This is the part that scrubs the pool. It covers a stretch of a 60 mm roller; there are eight per robot, so 240,000 a year. Owners replace it by hand with the roller still in the machine.

Take the roller's axis as datum. The floor is 47.3 mm away and the hood over the roller 53 mm. Each cover has 27.2 mm of roller length. The roller offers a slot 6 mm wide, from 6.5 to 19.9 mm along that length, through a wall 2.5 to 3 mm thick. A quarter turn to either side of the slot runs a key 4 mm wide and 1.2 mm high.

It turns at 74 rpm under up to 0.3 N m per roller, always wet, over tile, liner and rough plaster. It must give way, not scratch, and must reach the floor all along.

To be changed in place, the cover must open. So it is a finned strip, moulded round but split, and each end carries a barbed lip. Both lips go into the one slot, and each barb catches about 1 mm under the roller's wall. The bore is drafted; at its tighter end it is 0.3 mm under the roller's diameter, so the strip sits snugly there.

The fins reach a radius of 49 mm, 1.7 mm past the floor and 4 mm short of the hood. They stand about 16 mm free and thin outward, from about 1.9 to 1.3 mm at one end of the cover and, through the mould's draft, from about 1.4 to 0.83 mm at the other, so the bend spreads along them instead of gathering at the root. There are 23 fins on a pitch of 24; the joint takes the last place. The fins' outer corners are clipped. Fins of 25.6 mm on 27.2 mm of roller would leave a line 1.6 mm wide unbrushed beside each cover, so they run the strip's full length of 27.05 mm. That leaves 0.15 mm between one cover's fins and the next, the room the strips need to go on side by side. At their clipped ends the fins still reach a radius of 47.8 mm, 0.5 mm past the floor, but only while they stand straight. The floor bends their longer middle first and the corners go with it, so on flat tile the last 2.5 mm at each end may ride clear. A trial roller must show whether a line stays unbrushed there; if it does, the clips must go.

Two grooves fit over the roller's keys, which take most of the torque off the lips. The lips have 0.05 mm of play a side in their slot and the grooves 0.15 mm on the keys, so the lips touch first and must give 0.1 mm before the keys bear. TPE is soft enough for pool liners and lets the barbs flex in. At this volume it is injection moulded.

The model, in CadQuery:

```python
"""Brush ring."""

import math
import cadquery as cq

WALL = 2.5
DRAFT = 0.6
BRUSH_R = 49
FINS, FIN_CLIP = 24, (1.2, 2.5)  # places round a strip, one of which its joint takes; and the fins' clipped corners
CORE_D = 60
CORE_KEY = 4
RING_WIDE = 27.2


def lean(length, draft=DRAFT):
    return abs(length) * math.tan(math.radians(draft))


def rect(u0, u1, v0, v1):
    return [(u0, v0), (u1, v0), (u1, v1), (u0, v1)]


def around(u, v, wide, high):
    return rect(u - wide / 2, u + wide / 2, v - high / 2, v + high / 2)


def grown(points, by):
    """The outline moved outward on every side."""
    corners = [cq.Vector(*p) for p in points]
    turn = math.copysign(1, sum(a.cross(b).z for a, b in zip(corners, corners[1:] + corners[:1])))
    out = []
    for k, (x, y) in enumerate(points):
        a = (corners[k] - corners[k - 1]).normalized()
        b = (corners[(k + 1) % len(points)] - corners[k]).normalized()
        scale = turn * by / (1 + a.dot(b))
        out.append((x + (a.y + b.y) * scale, y - (a.x + b.x) * scale))
    return out


def pad(points, z0, z1, draft):
    """A solid on the outline from z0 to z1; with positive draft it narrows toward z1."""
    return (
        cq.Workplane("XY", origin=(0, 0, z0))
        .polyline(points).close()
        .workplane(offset=z1 - z0)
        .polyline(grown(points, -lean(z1 - z0, draft))).close()
        .loft(ruled=True)
    )


def turned(profile):
    """Revolves a profile of (radius, z) about the z axis."""
    return cq.Workplane("XZ").polyline(profile).close().revolve(360, (0, 0, 0), (0, 1, 0))


CORE_BORE = CORE_D / 2 - WALL
LIP_SPAN, LIP_SLOT, LIP_GAP = (0.25, 0.72), 6, 2.4  # the lips' share of a strip's width, their slot in the core, and the gap between them


def strip_lip():
    """One of the two barbed ends of a strip, in plan."""
    root, edge, gap, under = CORE_D / 2 + 0.85, LIP_SLOT / 2 - 0.05, LIP_GAP / 2, CORE_BORE - 0.9
    return [(root, gap), (root, edge), (under, edge), (under, edge + 1.1), (under - 0.6, edge + 1.1), (under - 2.2, edge - 0.6), (under - 2.2, gap)]


pitch = RING_WIDE

# Strips moulded in the round, not one flat mat
bore, length = CORE_D / 2 - 0.15, pitch - 0.15  # the fins run the full length, which leaves only 0.15 between those of neighbouring strips
body = turned([(bore, 0), (bore + 3.2, 0), (bore + 3.2 - lean(length, 0.75), length), (bore + lean(length, 0.75), length)])

fin = pad([(bore + 1.5, -1.9 / 2), (BRUSH_R, -1.3 / 2), (BRUSH_R, 1.3 / 2), (bore + 1.5, 1.9 / 2)], 0, length, 0.5)
for k in range(1, FINS):
    body = body.union(fin.rotate((0, 0, 0), (0, 0, 1), k * 360 / FINS))

for end, way in ((0, 1), (length, -1)):
    body = body.cut(turned([(BRUSH_R - FIN_CLIP[0], end), (BRUSH_R + FIN_CLIP[0], end), (BRUSH_R + FIN_CLIP[0], end + 2 * way * FIN_CLIP[1])]))

body = body.cut(pad(around(0, 0, CORE_KEY + 0.3, CORE_D + 2.8), 0, length, -DRAFT))

lip = pad(strip_lip(), LIP_SPAN[0] * pitch, LIP_SPAN[1] * pitch, 0.5)
body = body.union(lip).union(lip.mirror("XZ"))

result = body.cut(pad(rect(20, BRUSH_R, -LIP_GAP / 2, LIP_GAP / 2), 0, length, -DRAFT))
```
